A robot's forearm can run past its limit with 650 J, gravity included, and one stop on the upper arm has to catch it at both ends of its swing while keeping the force on the forearm's cast anvils under 60 kN. The stop sits in a pocket 29 mm wide, 92 long and 25 deep, with relieved corners and two M10 threads 70 apart. From the pocket's floor, the anvils' flat faces begin at 49 mm and run on past 100, and at each end of travel a face arrives parallel to the pocket's cross centre plane and 29.5 mm from it; buffers of 30 mm diameter and 20 height, on M8 studs 8 long, take 150 J each but must not be crushed by more than half, and 300 stops are needed a year.

The buffer takes 150 J, and the other 500 must go into bending steel. I mill the block from S355 bar, which yields without breaking.

The post is 22 mm wide and 28 thick: 28 × 22² / 4 = 3,390 mm³, which bends at about 1,500 N m with a flow stress near 443 MPa. It leans by 500 / 1,500 = 0.33 rad, or 19 degrees. The anvil bears 31 mm above the foot, so the force starts near 48 kN and is estimated to stay under 60 as the post leans.

The head is 18 mm wide. With a 20 mm buffer on each flank, the buffer's face lies 29 mm from the centre and meets the anvil after 0.5. Below the buffers the post widens to shoulders 19 mm from the centre. The anvil lands on a shoulder when the buffer has given 10 mm, half its height.

The 91.9 mm foot bears on the pocket's ends, so the M10 screws take no shear.

The model, in CadQuery:

```python
"""J3 stop block."""

import cadquery as cq

THICK = 28
FOOT = (92, 18)  # long, high
SCREW_Y = 35
SCREW_CLEARANCE = 11  # M10
POST_RADIUS = 8.5
POST = [(11, 18), (11, 39), (19, 47)]  # half of its outline, from the foot up: y, z
HEAD = (9, 53)  # y of its flanks, z at which they begin
TOP = 84
BUFFER_THREAD = 8  # tapped from both flanks, the holes meet in the middle
BUFFER_Z = 69

foot = (FOOT[0] - 0.1) / 2
half = [
    (foot - 1, 0),
    (foot, 1),
    (foot, FOOT[1]),
    *POST,
    (POST[-1][0], HEAD[1]),
    HEAD,
    (HEAD[0], TOP),
]

post = (
    cq.Workplane("YZ")
    .polyline(half + [(-y, z) for y, z in half[::-1]])
    .close()
    .extrude(THICK / 2, both=True)
)

# inner corners of the neck
neck_y, neck_bottom = POST[0]
neck_top = POST[1][1]
post = (
    post.edges("|X")
    .edges(cq.selectors.BoxSelector((-1, -neck_y - 1, neck_bottom - 1), (1, neck_y + 1, neck_top + 1)))
    .fillet(POST_RADIUS)
)

# screws
post = (
    post.faces("<Z")
    .workplane(origin=(0, 0, 0))
    .pushPoints([(0, -SCREW_Y), (0, SCREW_Y)])
    .hole(SCREW_CLEARANCE)
)

# buffers
buffer_taps = (
    cq.Workplane("XZ", origin=(0, 0, BUFFER_Z))
    .circle(BUFFER_THREAD / 2)
    .extrude(HEAD[0] + 1, both=True)
)

result = post.cut(buffer_taps)
```
